Between a robot's elbow joint and its forearm we need a hollow corner piece, 2,000 a year.

Datum: the centre of the elbow port's face, z away from the joint.
- Elbow port: faces -z, 115 mm across. A flange enters a bore of 111, 5 deep. Ten M4 on a 100 circle, every 30° except on the X axis. A notch for an M3 locating screw at -X.
- Forearm port: centre at x = 70, z = 49.5, facing +X, 75 across. A flange enters a bore of 71, 5 deep. Ten M3 on a 62 circle, every 30° except on the Y axis. The same kind of notch at -Y.

The elbow drives with 207 N m at peak about z, and up to that much arrives at the forearm port as bending. Four wires run through and need a clear way of 40 mm. People work next to it, so there should be no sharp edges outside.

The piece turns 90° and shrinks from 115 to 75 mm on the way, hollow throughout. Welded from tube it would need a cone, a mitre and straightening. I cast it in A356, in an iron die round a sand core, which leaves the curved inside open. Gravity casting suits 2,000 a year.

Outside, round sections fan about the inner corner, so it flows from port to port without an edge. Machining alone would leave the rims with square edges outside, which the people next to it rule out. So these and the outer edges of the two notches are broken by 0.3 mm. The wall is 5 mm within each section; square to the surface it thins to about 4.5 at the back of the bend. At the forearm end 207 N m bends a ring of 75 by 65 mm with 207,000 / 18,050 = 11 MPa, which is low even for a casting.

Each port thickens to a flange for its threads, 19 deep at the elbow and 16 at the forearm. In an elbow flange of 17 the M4 holes would leave only 0.3 mm under their drill points, and watching the drilling depth would not be enough: the flange's inner face is left by the sand core, which can easily lie half a millimetre off. Some holes would break through into the wires' room. The 19 leaves 2.3 mm. The flanges' bores, 86 and 50, let the wires through.

Both ports are cast with 1.5 mm to spare and machined, since their angle to each other aims the forearm.

The model, in CadQuery:

```python
"""Elbow bend."""

import math
import cadquery as cq

FOREARM_OFFSET = 121.5
PITCH = {3: 0.5, 4: 0.7}
RECESS = 5  # depth of a side port's pilot for the neighbour's flange
COUPLING_ANGLES = [a for a in range(0, 360, 30) if a % 180]  # ten screws in twelve places
LOCATOR = 3
LOCATOR_NOTCH = 4.2
EDGE_BREAK = 0.3  # on the outer edges of the rims and their notches

# Joint modules: large and small
PORT_D = 115, 75
LARGE_OUT = -72
# Keyhole coupling
SCREW, COUPLING_PCD = (4, 3), (100, 62)
PILOT_D, COUPLING_THREAD = [d - 4 for d in PORT_D], (9, 7)

CAST_STOCK = 1.5
BEND_PORT, BEND_RISE, BEND_SKIRT, BEND_FULLNESS, BEND_WALL = 70, FOREARM_OFFSET + LARGE_OUT, 8, 2.4, 5
BEND_BORES, BEND_FLANGES = (86, 50), (19, 16)  # large and small end; 2 mm stay under the drill points, since the sand core may shift
ELBOW_D, FOREARM_D = PORT_D
BEND_THROAT = BEND_RISE - FOREARM_D / 2 - BEND_SKIRT
BEND_RIMS = (
    cq.Plane(origin=(0, 0, 0), xDir=(-1, 0, 0), normal=(0, 0, -1)),
    cq.Plane(origin=(BEND_PORT, 0, BEND_RISE), xDir=(0, -1, 0), normal=(1, 0, 0)),
)


def tan(degrees):
    return math.tan(math.radians(degrees))


def polar(r, degrees):
    return r * math.cos(math.radians(degrees)), r * math.sin(math.radians(degrees))


def circle_of(pcd, angles):
    return [polar(pcd / 2, a) for a in angles]


def turned(profile):
    """A round piece about Z, from a profile that is given as (diameter, z)."""
    points = [(d / 2, z) for d, z in profile]
    return cq.Workplane("XZ").polyline(points).close().revolve(360, (0, 0), (0, 1))


def drill_depth(thread, pitch):
    return thread + 3 * pitch


def tapped(size, thread):
    """What drill and tap take out of a blind hole that runs down from z = 0."""
    pitch = PITCH[size]
    core, depth = size - pitch, drill_depth(thread, pitch)
    return turned([(0, 0), (size, 0), (size, -thread), (core, -thread), (core, -depth), (0, -depth - core / 2 * tan(20))])


def plain(rim, d, depth):
    """A flat-ended cylinder that runs inward from the raw casting's end at a rim."""
    return cq.Workplane(rim).workplane(offset=CAST_STOCK).circle(d / 2).extrude(-depth)


def locator_notch(port_d):
    grow = 2 * EDGE_BREAK
    # it flares through the port's outside, which breaks its edges there
    flare = (
        cq.Workplane(cq.Plane(origin=(port_d / 2 - EDGE_BREAK, 0, 0), xDir=(0, 0, 1), normal=(1, 0, 0)))
        .center(-LOCATOR_NOTCH / 2, 0)
        .rect(LOCATOR_NOTCH, LOCATOR)
        .workplane(offset=grow)
        .center(-grow / 2, 0)
        .rect(LOCATOR_NOTCH + grow, LOCATOR + 2 * grow)
        .loft()
    )
    return cq.Workplane("XY").center(port_d / 2, 0).rect(8, LOCATOR).extrude(-LOCATOR_NOTCH).union(flare)


def cut_port(body, rim, port_d, pilot_d, screw, thread, pcd):
    """Machining of a port whose rim is that plane: face, pilot, ten threads and the locating screw's notch."""
    pilot = turned([
        (0, -RECESS),
        (pilot_d, -RECESS),
        (pilot_d, -0.3),
        (pilot_d + 2 * 0.3, 0),
        (port_d - 2 * EDGE_BREAK, 0),
        (port_d + 2 * EDGE_BREAK, -2 * EDGE_BREAK),
        (port_d + 8, 2),
        (0, 2),
    ])
    hole = tapped(screw, thread).val()
    threads = (
        cq.Workplane(rim)
        .workplane(offset=-RECESS)
        .pushPoints(circle_of(pcd, COUPLING_ANGLES))
        .eachpoint(lambda loc: hole.moved(loc), True)
    )
    return (
        body.cut(cq.Workplane(obj=pilot.val().moved(rim.location)))
        .cut(threads)
        .cut(cq.Workplane(obj=locator_notch(port_d).val().moved(rim.location)))
    )


def bend_loft(wall):
    """Loft through circles that fan round the inner corner, from the elbow joint's face to the forearm's."""
    pivot = cq.Vector(ELBOW_D / 2 + BEND_THROAT, 0, BEND_SKIRT)
    reach, rise, wires = ELBOW_D + BEND_THROAT, FOREARM_D + BEND_THROAT, []
    for angle in range(0, 91, 15):
        c, s = polar(1, angle)
        far = (abs(c / reach) ** BEND_FULLNESS + abs(s / rise) ** BEND_FULLNESS) ** (-1 / BEND_FULLNESS)
        ray = cq.Vector(-c, 0, s)
        plane = cq.Plane(origin=pivot + ray * ((far + BEND_THROAT) / 2), xDir=ray * -1, normal=(s, 0, c))
        wires.append(cq.Workplane(plane).circle((far - BEND_THROAT) / 2 - wall).val())
    return cq.Workplane(obj=cq.Solid.makeLoft(wires))


def bend_skin():
    return (
        bend_loft(0)
        .union(plain(BEND_RIMS[0], ELBOW_D, BEND_SKIRT + CAST_STOCK))
        .union(plain(BEND_RIMS[1], FOREARM_D, BEND_PORT + CAST_STOCK - ELBOW_D / 2 - BEND_THROAT))
    )


def bend_room():
    """The sand core's room, which leaves a flange at each end"""
    between = cq.Workplane("XY", origin=(BEND_PORT - BEND_FLANGES[1] - 200, 0, BEND_FLANGES[0])).box(
        200, 200, 200, centered=(False, True, False)
    )
    room = bend_loft(BEND_WALL).intersect(between)
    for rim, pilot_d, bore, flange in zip(BEND_RIMS, PILOT_D, BEND_BORES, BEND_FLANGES):
        room = room.union(plain(rim, bore, flange + CAST_STOCK + 3))
        room = room.union(plain(rim, pilot_d - 4 * CAST_STOCK, RECESS))
    return room


part = bend_skin().cut(bend_room())
for port in zip(BEND_RIMS, PORT_D, PILOT_D, SCREW, COUPLING_THREAD, COUPLING_PCD):
    part = cut_port(part, *port)

result = part
```
